This is the sliding leg of a screw jack for trailers, 30,000 a year. It slides in a square housing, 58.1 mm clear inside, and should not rattle or bind once coated. Take the foot's top face as datum, where the leg is welded on. The lift nut's seat presses on the leg's upper end, 523 mm up. Below that seat the nut has a 50.6 mm square spigot, 22 mm long with 4 mm corner radii, and round it a groove 9 mm wide and 2 mm deep, centred 11 mm below the seat. The leg takes 35.6 kN of thrust and 94 N·m of torque from the nut, and must carry its own weight and the foot's when lifted clear. Rain gets in from above.

The leg has to fit between a 50.6 mm spigot and a 58.1 mm housing. Square telescoping tube of 57.15 mm with a 3 mm wall does both: 0.95 mm of total play outside, enough for the coats, and 0.55 mm over the spigot. At the drain hole about 600 mm² is left, so 35.6 kN gives 59 MPa in S355. The square shape carries the torque with no key.

It is sawn to 523 mm from stock whose inside weld flash is cut away, since flash would foul the spigot. An 11 mm hole, centred 7 mm above the foot, drains it. The tube is zinc plated after the foot is welded on.

The thrust needs no fastening at the nut; only the hanging weight does. So once the nut is in, each of the four walls gets one dimple, 9 mm wide and 2 mm deep, driven into the groove 11 mm below the end.

The model, in OpenSCAD:

```openscad
// Inner tube.

$fn = 96;

OUTER_L = 508;
HOUSING_Z = 55;
PLATE_Z = HOUSING_Z + OUTER_L;
FOOT_T = 5;
EMBOSS_H = 4;
INNER = 57.15;
INNER_R = 5;
INNER_WALL = 3;
DRAIN_D = 11;
DRAIN_UP = 7;
STAKE_D = 9;
STAKE_DEEP = 2;
STAKE_DOWN = 11;
LEG_Z = FOOT_T + EMBOSS_H;
NUT_HEAD = 10;
THRUST_T = 6;
BEARING_T = 15;
BEARING_Z = PLATE_Z - BEARING_T;
SHOULDER_Z = BEARING_Z - THRUST_T;
SEAT_Z = SHOULDER_Z - NUT_HEAD;  // wound in, the thrust washer stands on the nut's head
INNER_L = SEAT_Z - LEG_Z;

staked = true;
eps = 0.01;

module rounded_square(size, radius) {
    offset(r = radius)
        square(size - 2 * radius, center = true);
}

module square_tube(size, wall, radius, length) {
    linear_extrude(height = length)
        difference() {
            rounded_square(size, radius);
            rounded_square(size - 2 * wall, radius - wall);
        }
}

module drain() {
    translate([-INNER, 0, DRAIN_UP])
        rotate([0, 90, 0])
            cylinder(d = DRAIN_D, h = INNER);
}

// a cone pointing inwards from x, its taper carried on outwards by eps
module dimple(x) {
    translate([x + eps, 0, INNER_L - STAKE_DOWN])
        rotate([0, -90, 0])
            cylinder(
                r1 = STAKE_D / 2 + eps / 2,
                r2 = STAKE_D / 2 - STAKE_DEEP / 2,
                h = STAKE_DEEP + eps
            );
}

module dimples(x) {
    for (angle = [0, 90, 180, 270])
        rotate([0, 0, angle])
            dimple(x);
}

difference() {
    union() {
        square_tube(INNER, INNER_WALL, INNER_R, INNER_L);
        if (staked)
            dimples(INNER / 2 - INNER_WALL);
    }
    drain();
    if (staked)  // a dimple in each wall, driven into the nut's groove
        dimples(INNER / 2);
}
```
